Pumps travel with an open 2 inch threaded port that must arrive free of dirt. We need 5,000 closures a year, one for each pump's inlet.

- From the port's end face inward: a plain mouth 60 mm across and 2 mm deep, then a G2 internal thread with crests 56.66 mm across. At least 20 mm of depth is free.
- The flat end face is 78 mm across.
- It is pushed in by hand and pulled out by hand on site, without tools.
- It must hold through transport shaking, leave the thread unmarked and shed nothing into the port.
- It carries no water pressure and is thrown away after use.

A push fit is quicker than a screwed plug, and the plain mouth is the place to grip because the thread stays untouched. LDPE is soft enough to give under hand force and springs back against the iron.

Twelve small ribs, each 1.2 mm wide, reach 60.4 mm across in the 60 mm mouth, so each is squeezed 0.2 mm. A full ring with the same squeeze would be much stiffer to push in. The ribs end within the 2 mm mouth, and their lower ends are ramped to find it.

Below them a hollow cup, 12 mm deep, keeps the cap straight. It is 56.2 mm across at the top and clears the thread crests by 0.2 mm a side. It tapers inward, which also frees it from the mould.

A 65 mm rim stops on the end face. It offers fingers only a 1.5 mm edge, so the pull by hand must be tried. Walls are 1.5 mm throughout, so the part cools evenly, and there are no undercuts.

The part in CadQuery (millimetres):

```python
"""Inlet cap."""

import cadquery as cq

INLET = dict(thread=59.61, mouth=60, cap=65)
MOUTH_DEPTH = 2
CAP_WALL, CAP_DEPTH, CAP_SQUEEZE = 1.5, 12, 0.2


def outline(corners):
    """A closed sketch through corners (a, b) or (a, b, radius)."""
    points = [c[:2] for c in corners]
    sketch = cq.Sketch().polygon(points + points[:1])
    for a, b, radius in (c for c in corners if len(c) == 3):
        sketch = sketch.reset().vertices(cq.selectors.NearestToPointSelector((a, b, 0))).fillet(radius)
    return sketch.reset()


port = INLET

rib, cup = port["mouth"] / 2 + CAP_SQUEEZE, port["thread"] / 2 - 1.7
ramp = (
    cq.Workplane("XZ")
    .polyline([(cup - 0.5, 0), (rib, 0), (rib, 0.8 - MOUTH_DEPTH), (rib - 0.4, 0.1 - MOUTH_DEPTH), (cup - 0.5, 0.1 - MOUTH_DEPTH)])
    .close()
    .extrude(0.6, both=True)
)
cap = (
    cq.Workplane("XZ")
    .placeSketch(outline([(0, -CAP_DEPTH), (cup - 0.5, -CAP_DEPTH, 2), (cup, 0), (port["cap"] / 2, 0), (port["cap"] / 2 - 0.1, CAP_WALL, 0.8),
                          (cup - CAP_WALL, CAP_WALL, 2.5), (cup - 0.5 - CAP_WALL, CAP_WALL - CAP_DEPTH, 0.8), (0, CAP_WALL - CAP_DEPTH)]))
    .revolve(360, (0, 0, 0), (0, 1, 0))
)
for i in range(12):
    cap = cap.union(ramp.rotate((0, 0, 0), (0, 0, 1), i * 360 / 12))

result = cap
```
